Please design the stub axle for one wheel of a 35 kg robot that works in rain and grit. There are four per robot, 160 a year.

All positions run outward from the axle's inner end. A coupling disc, 6 mm thick with a slot 6 mm wide and 14.5 long, drives that end. Two 6001 bearings (12 mm bore) with a spacer fill 8.6 to 30.6 mm; an E-clip for a 9 mm groove holds them on the inside. A 17 x 25 x 5 lip seal sits at 31.6 to 36.6. The wheel hub, 14 mm bore, runs from 37.6 to 61.4, then comes a DIN 471 circlip. The hub has a 5 x 5 x 20 key centred at 49.6 and an M5 set screw at 42.6, 90° round from it. The axle ends flush with the wheel at 67.6.

Loads: 14.8 N m peak torque, 255 N radial at 39.1, and 85 N sideways at the tyre, 96 mm from the axis.

One collar, 17 mm across and 7 mm long, does three jobs: it stops the outer bearing, gives the seal's lip its running track and stops the hub. Grit at the lip and water outside call for hardened stainless 420. The axle is turned, milled, hardened, then ground on all seats in one holding, so bearings and hub run true to each other. Reliefs 0.2 mm deep at both shoulders give the grinding wheel room to run out. Seats on both sides of the collar can be ground in one holding only between centres, so each end has a 60° centre hole, drilled 1.6 mm and 3.35 mm across the mouth. The tang's end face is only 4.96 mm wide, and this size leaves 0.8 mm of it on each side. The hole is 3.5 mm deep, so the last 2.5 mm before the tang's root, where the full torque passes, stay solid.

Bending is worst at the outer bearing's shoulder, where the relief leaves 11.6 mm: 10.7 N m gives about 70 MPa.

The inner end is a tang 6 mm long and 5.96 mm thick, ground to slide in the disc's slot with little play. It is the weakest place in torsion, at roughly 150 MPa under peak torque.

The hub's seat has a 3 mm deep keyway, a circlip groove and a flat 1 mm deep for the set screw, so a burr can't lock the hub on.

The part in build123d (millimetres):

```python
"""Axle. z = 0 is its inner end. The places set at the top count from the robot's middle, and AXLE_FROM (147.4) is taken off them."""

from build123d import *

EDGE = 0.5  # lead-in chamfers
RIM_WEB = 4
HUB_BOSS = 185
HUB_FACE = 211
HUB_RECESS = (22, 2.2)
COLLAR_D, HUB_CLIP_GROOVE = 17, (13.4, 1.1)  # the hub sits between the axle's collar and a DIN 471 circlip under the rim
SET_SCREW_AT = 190
SET_SCREW_SPREAD = 90
AXLE_END, AXLE_D = HUB_FACE + RIM_WEB, 14
JOURNAL_D, AXLE_FLAT, RELIEF_DEEP, RELIEF_W = 12, 6, 0.2, 1.5
BEARING_W = 8
BEARING_AT = 156
SPACER_L = 6
BEARING_END = BEARING_AT + 2 * BEARING_W + SPACER_L
E_CLIP_GROOVE = (9, 1.15)
COUPLING_AT = 124.5
COUPLING_L = 22.5
DISC_T = 6
DISC_FLOAT = 0.2
TANG_W = 6
TANG_PLAY = 0.04
DISC_AT = COUPLING_AT + COUPLING_L + DISC_FLOAT
AXLE_FROM = DISC_AT + DISC_FLOAT
HUB_KEY = (5, 20, 3)
KEY_FIT = 0.02  # tight in the shaft (P9), free in the hub
HUB_KEY_AT = 197
CENTRE_HOLE = (1.6, 3.35, 3.5)  # drill, mouth and depth; the mouth fits on the tang's end face


def outline(plane, points, radii=0):
    """A polygon with one corner radius, or one for each corner."""
    radii = radii if isinstance(radii, list) else [radii] * len(points)
    with BuildSketch(plane) as sketch:
        Polygon(*points, align=None)
        for point, r in zip(points, radii):
            if r:
                fillet(sketch.vertices().sort_by_distance(point)[0], r)
    return sketch.sketch


def turned(profile):
    """The half section of a round piece, from (radius, z) corners."""
    return outline(Plane.XZ, profile)


AXLE_L, AXLE_STEP, E_CLIP_AT, HUB_STEP = AXLE_END - AXLE_FROM, BEARING_END - AXLE_FROM, BEARING_AT - AXLE_FROM, HUB_BOSS - AXLE_FROM
HUB_CLIP_AT = HUB_FACE - HUB_RECESS[1] - AXLE_FROM
STUB_R, SEAT_R, TRACK_R, HUB_SEAT_R = (JOURNAL_D - 0.02) / 2, (JOURNAL_D + 0.005) / 2, (COLLAR_D - 0.02) / 2, (AXLE_D - 0.02) / 2  # k5 in the bearings, else f6
AXLE_GROOVES = [(E_CLIP_GROOVE[0], E_CLIP_AT - E_CLIP_GROOVE[1], E_CLIP_AT), (JOURNAL_D - 2 * RELIEF_DEEP, AXLE_STEP - RELIEF_W, AXLE_STEP),
                (AXLE_D - 2 * RELIEF_DEEP, HUB_STEP, HUB_STEP + RELIEF_W), (HUB_CLIP_GROOVE[0], HUB_CLIP_AT, HUB_CLIP_AT + HUB_CLIP_GROOVE[1])]  # diameter, from, to
AXLE_PROFILE = [(0, 0), (STUB_R - EDGE, 0), (STUB_R, EDGE), (STUB_R, E_CLIP_AT), (SEAT_R, E_CLIP_AT), (SEAT_R, AXLE_STEP), (TRACK_R, AXLE_STEP), (TRACK_R, HUB_STEP - EDGE),
                (TRACK_R - EDGE, HUB_STEP), (HUB_SEAT_R, HUB_STEP), (HUB_SEAT_R, AXLE_L - EDGE), (HUB_SEAT_R - EDGE, AXLE_L), (0, AXLE_L)]
TANG_HALF = (TANG_W - TANG_PLAY) / 2


def keyway(d, z, key):
    """The floor of a keyway that opens to +x."""
    with BuildSketch(Plane((d / 2 - key[2], 0, z), (0, 0, 1), (1, 0, 0))) as sketch:
        SlotOverall(key[1], key[0] - KEY_FIT)
    return sketch.sketch


with BuildPart() as axle:
    revolve(turned(AXLE_PROFILE), Axis.Z)
    for d, start, end in AXLE_GROOVES:
        revolve(turned([(d / 2, start), (COLLAR_D, start), (COLLAR_D, end), (d / 2, end)]), Axis.Z, mode=Mode.SUBTRACT)
    for side in (1, -1):  # the tang lies along x
        flank = [(TANG_HALF - EDGE, 0), (JOURNAL_D, 0), (JOURNAL_D, DISC_T), (TANG_HALF, DISC_T), (TANG_HALF, EDGE)]
        extrude(outline(Plane.YZ, [(side * y, z) for y, z in flank]), JOURNAL_D, both=True, mode=Mode.SUBTRACT)
    extrude(keyway(AXLE_D, HUB_KEY_AT - AXLE_FROM, HUB_KEY), HUB_KEY[0], mode=Mode.SUBTRACT)
    with Locations(Rot(0, 0, -SET_SCREW_SPREAD) * Pos(AXLE_D / 2 + 1, 0, SET_SCREW_AT - AXLE_FROM)):
        Box(2, AXLE_D, AXLE_FLAT, align=(Align.MAX, Align.CENTER, Align.CENTER), mode=Mode.SUBTRACT)
    with Locations(Pos(0, 0, AXLE_L), Rot(180, 0, 0)):  # both ends, for grinding between centres
        CounterSinkHole(CENTRE_HOLE[0] / 2, CENTRE_HOLE[1] / 2, CENTRE_HOLE[2], 60)

result = axle.part
```
